The outer of two parallel plates that carry the running gear of a robot's left track; coordinates are x toward the tail and height above ground, in mm. M8 screws hold three arm pivots at (-339, 201), (-133, 215) and (147, 215), and a tension block at (-352, 257). M8 bolts hold shock absorbers at (-229, 242), (-1, 254) and (279, 254), each pushing with up to 2.53 kN shared by both plates. Roller axles of 12 mm pass at (-263, 281), (85, 281) and (334, 281). The idler's 17 mm axle, at (-400, 257), slides 20 forward and 10 back. A spanner must reach a 13 mm screw head at (-319, 257), on a screw that lies along x, 34 mm behind the plate's inner face, and the track's lugs pass overhead at 304. It lives in mud and water; 100 a year.

Everything lies in one plane, so this is a flat plate: 6 mm 6061-T6, laser-cut, then drilled and countersunk, and anodised against wet. A shock bolt bears with 1,265 / (8 x 6) = 26 MPa, which is little for this alloy.

The body is a band from 229 to 294 mm high, 10 mm under the lugs. Lobes drop from it only where the pivots sit lower, with 21 mm of metal below each centre. The plate is 786 mm long.

The idler gets a slot 17.3 mm wide with 30 mm of slide, and 6 mm of metal stays in front of it. Roller holes are 12.2 mm and shock holes 8.2, close enough to place the parts. The four M8 screws sink into 90 degree countersinks. A window of 16 x 52 mm beside the tension screw's head lets a spanner in and gives it room to swing. Edges are broken by 0.3 mm.

CAD program (FreeCAD, mm):

```python
"""Left side plate, drawn flat: x runs toward the tail, y is the height above ground, and z points outward from mid-thickness.
Where the code names a point (x, z), that z is the height."""

import math
import FreeCAD as App
import Part
from FreeCAD import Vector


def polar(start, length, angle):
    return (start[0] + length * math.cos(math.radians(angle)), start[1] + length * math.sin(math.radians(angle)))


CLEAR = {3: 3.4, 4: 4.5, 5: 5.5, 6: 6.6, 8: 9}  # ISO 273, medium
BOLT_HOLE = 8.2
SINK_D = 18
EDGE_BREAK = 0.3  # on cut edges that a hand meets
BELT = 11
TREAD_H = 16
IDLER_D = 132
ROAD_D = 110
UPPER_D = 84
WHEEL_BEARING = (12, 32, 10)
IDLER_BEARING = (17, 40, 12)
AXLE_HOLE = WHEEL_BEARING[0] + 0.2
BELT_TOP = 323
IDLER = (-400, BELT_TOP - IDLER_D / 2)
ROAD = [(x, TREAD_H + BELT + ROAD_D / 2) for x in (-265, -4, 276)]
BEDDED = 0.4  # a roller on a straight run presses so far into the belt
UPPER = [(x, BELT_TOP - UPPER_D / 2 + lift) for x, lift in ((-263, BEDDED), (85, BEDDED), (334, 0))]
PLATE = 6
PLATE_TOP, PLATE_LOW, LOBE = 294, 229, 21
ARM_L, ARM_DROP, ARM_EYE, ARM_STRUT = 185, 46, 100, 61  # length, angle below level, pivot to strut, strut's angle
FRONT_L, FRONT_DROP, FRONT_EYE, FRONT_STRUT = 140, 58, 70, 54
STATIONS = [(FRONT_L, FRONT_DROP, FRONT_EYE, FRONT_STRUT), *[(ARM_L, ARM_DROP, ARM_EYE, ARM_STRUT)] * 2]
SLACKEN, TIGHTEN, TENSION_X, TENSION_BLOCK = 10, 20, -352, 16  # idler's slide, which takes up 34 of track, and its screw's block
TENSION_SLEEVE = 22
TENSION_HEAD = TENSION_X + TENSION_BLOCK / 2 + 0.1 + TENSION_SLEEVE
SPANNER_WINDOW = (16, 52)  # in the outer plate, beside that head: a spanner swings 50 degrees in it
SHOCK_L = 130
SAG = (6, 3, 3)  # at rest; the front spring also holds the track's 300 N of tension, and pays out as it slackens
PIVOTS = [polar(wheel, length, 180 - drop) for wheel, (length, drop, _, _) in zip(ROAD, STATIONS)]
LOW_EYES = [polar(pivot, eye, -drop) for pivot, (_, drop, eye, _) in zip(PIVOTS, STATIONS)]
TOP_EYES = [polar(eye, SHOCK_L - sag, station[3]) for eye, sag, station in zip(LOW_EYES, SAG, STATIONS)]
TIE_SCREWS = [*PIVOTS, (TENSION_X, IDLER[1])]


def outline(height, *points):
    """A closed outline through (u, v, radius), at a height along z."""
    corners = [Vector(u, v, height) for u, v, _ in points]
    arcs = []
    for i, corner in enumerate(corners):
        radius = points[i][2]
        back = (corners[i - 1] - corner).normalize()
        ahead = (corners[(i + 1) % len(corners)] - corner).normalize()
        half = back.getAngle(ahead) / 2
        inward = (back + ahead).normalize()
        reach = radius / math.tan(half)
        arcs.append((corner + back * reach, corner + inward * (radius / math.sin(half) - radius), corner + ahead * reach))
    edges = []
    for (start, middle, end), following in zip(arcs, arcs[1:] + arcs[:1]):
        edges.append(Part.Arc(start, middle, end).toShape())
        edges.append(Part.LineSegment(end, following[0]).toShape())
    return Part.Face(Part.Wire(edges))


def slot(height, x1, x2, y, radius):
    """A slot along x between two end centres."""
    return Part.Face(Part.Wire([
        Part.LineSegment(Vector(x1, y - radius, height), Vector(x2, y - radius, height)).toShape(),
        Part.Arc(Vector(x2, y - radius, height), Vector(x2 + radius, y, height), Vector(x2, y + radius, height)).toShape(),
        Part.LineSegment(Vector(x2, y + radius, height), Vector(x1, y + radius, height)).toShape(),
        Part.Arc(Vector(x1, y + radius, height), Vector(x1 - radius, y, height), Vector(x1, y - radius, height)).toShape(),
    ]))


def brushed(blank, t):
    """The piece with the edges of its laser-cut outline and openings broken on both faces: it is too large to tumble, and goes through the deburring brushes."""
    # the round holes' rims are closed circles with a single vertex, and stay sharp
    cuts = [e for e in blank.Edges if len(e.Vertexes) == 2 and abs(abs(e.CenterOfMass.z) - t / 2) < 0.001]
    return blank.makeChamfer(EDGE_BREAK, cuts)


def side_plate():
    """What the inner and the outer plate share: outline, idler slot, roller and strut holes."""
    (x1, z1), (xi, zi), end = PIVOTS[0], IDLER, UPPER[2][0] + 17
    nose = xi - TIGHTEN - 15
    lobes = [p for x, z in PIVOTS[1:] for p in ((x - 50, PLATE_LOW, 8), (x - 25, z - LOBE, 8), (x + 30, z - LOBE, 6), (x + 42, PLATE_LOW, 25))]
    plate = outline(-PLATE / 2, (nose, zi + 12, 12), (nose, zi - 12, 12), (x1 - 20, z1 - LOBE, 12), (x1 + 28, z1 - LOBE, 6), (x1 + 38, PLATE_LOW, 35), *lobes,
                    (end - 55, PLATE_LOW, 15), (end, PLATE_TOP - 26, 12), (end, PLATE_TOP, 15), (xi, PLATE_TOP, 20)).extrude(Vector(0, 0, PLATE))
    cuts = [slot(-PLATE, xi - TIGHTEN, xi + SLACKEN, zi, (IDLER_BEARING[0] + 0.3) / 2).extrude(Vector(0, 0, 2 * PLATE))]
    for places, diameter in ((UPPER, AXLE_HOLE), (TOP_EYES, BOLT_HOLE), (TIE_SCREWS, CLEAR[8])):
        cuts += [Part.makeCylinder(diameter / 2, 2 * PLATE, Vector(x, z, -PLATE)) for x, z in places]
    return plate.cut(cuts)


def outer_plate():
    # 90 degree countersinks, as deep as their radius
    cuts = [Part.makeCone(0, SINK_D / 2, SINK_D / 2, Vector(x, z, PLATE / 2 - SINK_D / 2)) for x, z in TIE_SCREWS]
    x, y = TENSION_HEAD + 5, IDLER[1] - 1
    w, h = SPANNER_WINDOW
    window = outline(-PLATE, (x - w / 2, y - h / 2, 3), (x + w / 2, y - h / 2, 3), (x + w / 2, y + h / 2, 3), (x - w / 2, y + h / 2, 3))
    cuts.append(window.extrude(Vector(0, 0, 2 * PLATE)))
    return side_plate().cut(cuts)


def make_left_side_plate():
    return brushed(outer_plate(), PLATE)


result = make_left_side_plate()
Part.show(result)
```
